A steel beam that carries an engine rests with its lower edge on this roller and is cranked along it, slowly, a few times a month. The edge is 12.2 mm wide over its paint, with corners rounded to 1.5 mm, and presses with up to 8.83 kN. After the load has been slack, the beam may come down off-centre and must find its way back. The roller sits between two plates with 22 mm between their faces. It turns on a fixed 18 mm pin, through a bought PTFE-lined bush of 20 mm outside diameter and 20 mm length that is pressed into it. Height is scarce. Yearly need: 10,000.

Contact pressure settles the material. The beam's flat edge is 9 mm wide, and 8.83 kN on a 28 mm tread gives about 1600 MPa. I turn the roller from 42CrMo4 bar that is sold tempered, so it needs no heat treatment after machining.

The 28 mm tread leaves a 4 mm wall over the 20 mm bush seat. The tread is 14 mm wide, 1.8 mm more than the painted beam. On both sides 45° flanks climb to 35 mm diameter and reach almost to the plates, so wherever the beam lands between them, its round corners slide down to the tread.

At 21.6 mm long the roller has 0.4 mm of side play. Tread and reamed seat are cut in one chucking, so they run true. The outside is zinc plated; the seat is masked to keep its press fit.

CAD program (OpenSCAD, mm):

```openscad
// Roller.

$fn = 96;

PLATE_GAP = 22;
BUSH_D = 20;
ROLLER_D = 28;
ROLLER_L = PLATE_GAP - 0.4;
FLANGE_D = 35;
FLANGE_EDGE = 0.1;  // chamfer of the flanges
TREAD_W = 14;
FLANK = (FLANGE_D - ROLLER_D) / 2;
eps = 0.01;

module ring(outside, bore, length, edge) {
    rotate_extrude()
        polygon([
            [bore / 2, -length / 2],
            [outside / 2 - edge, -length / 2],
            [outside / 2, -length / 2 + edge],
            [outside / 2, length / 2 - edge],
            [outside / 2 - edge, length / 2],
            [bore / 2, length / 2]
        ]);
}

module roller() {
    difference() {
        ring(FLANGE_D, BUSH_D, ROLLER_L, FLANGE_EDGE);
        // flanks of 45 degrees reach out to the plates, and lead the beam back onto the tread
        rotate_extrude()
            polygon([
                [ROLLER_D / 2, -TREAD_W / 2],
                [FLANGE_D / 2 + eps, -TREAD_W / 2 - FLANK - eps],
                [FLANGE_D / 2 + eps, TREAD_W / 2 + FLANK + eps],
                [ROLLER_D / 2, TREAD_W / 2]
            ]);
    }
}

roller();
```
